An intermediate gear in a robot's wrist turns on a small ball bearing, 8 x 16 x 5 mm, and needs a fixed axle. The aluminium wall that carries it has a reamed hole, 8 mm across and 14 deep, with only 2 mm of metal left on one side. Measured outward from that wall's face, the bearing lies at 4 to 9 mm, the gear at 3 to 11 mm, and a cover closes the room at 14.8 mm. The bearing's inner ring is 10.5 mm across outside and has to be held endways without touching the outer ring. The two neighbouring gears together push with up to 110 N at right angles to the axle. It runs in grease, and the gear must come off for service. Quantity: 300 a year.

One stepped pin, turned from heat-treated 42CrMo4, does it. The foot is 7.97 mm across and 12 long. The 0.03 mm of play takes retaining compound, so nothing is pressed in where only 2 mm of metal is left.

A collar of 10.4 mm stands 4 mm high on the wall's face. It sets the bearing's height and supports the inner ring over nearly its full width, yet stays off the outer one. The nose above it is 4.8 mm long, 0.2 less than the bearing, so a washer under an M4 screw clamps the ring and not the pin. With a low head the stack ends about 12 mm up, under the cover. Undoing that screw frees bearing and gear while the pin stays put. For that the nose is held to between 7.98 and 7.99 mm: the bearing's bore is 7.992 to 8.000, so the ring slides with 0.002 to 0.020 mm of play and the screw alone holds it. On a nose of 8.00 mm it could sit 0.008 mm tight, and would have to be dragged off through its balls.

The M4 thread goes 9 mm deep and hollows the pin down to the wall. Even there, 110 N at 6.5 mm bends it with only about 15 MPa.

CAD program (OpenSCAD, mm):

```openscad
// Idler pin. Z points out of the wall, whose face is at z = 66.

$fn = 96;

bond = 0.03;  // play of a seat that takes retaining compound
slide = 0.02;  // comes off a shaft that its hubs and bearings slide onto
ear_near = -66;
side_gear_y = 69;
idler_pin_d = 8;
idler_pin_deep = 12;
small_bearing = [8, 16, 5];  // 688: bore, outside diameter, width
idler_seat = side_gear_y + 1;

edge = 0.3;
collar_d = 10.4;
start = -ear_near - idler_pin_deep;
nose_end = idler_seat + small_bearing[2] - 0.2;

// M4 screw
screw = 4;
pitch = 0.7;
tap_drill = 3.3;
thread_depth = 9;
drill_depth = thread_depth + 3 * pitch;
drill_point = 140;
eps = 0.3;


module idler_pin() {
    root = (idler_pin_d - bond) / 2;
    collar = collar_d / 2;
    nose = (small_bearing[0] - slide) / 2;  // the nose is held to +0.01 / 0
    rotate_extrude()
        polygon([
            [0, start],
            [root - edge, start],
            [root, start + edge],
            [root, -ear_near],
            [collar - edge, -ear_near],
            [collar, -ear_near + edge],
            [collar, idler_seat - edge],
            [collar - edge, idler_seat],
            [nose, idler_seat],
            [nose, nose_end - edge],
            [nose - edge, nose_end],
            [0, nose_end]
        ]);
}


// Tapped blind hole, down from z = 0
module idler_pin_tap() {
    r = tap_drill / 2;
    rotate_extrude()
        polygon([
            [0, eps],
            [screw / 2, eps],
            [screw / 2, -thread_depth],
            [r, -thread_depth],
            [r, -drill_depth],
            [0, -drill_depth - r / tan(drill_point / 2)]
        ]);
}


difference() {
    idler_pin();
    translate([0, 0, nose_end]) idler_pin_tap();
}
```
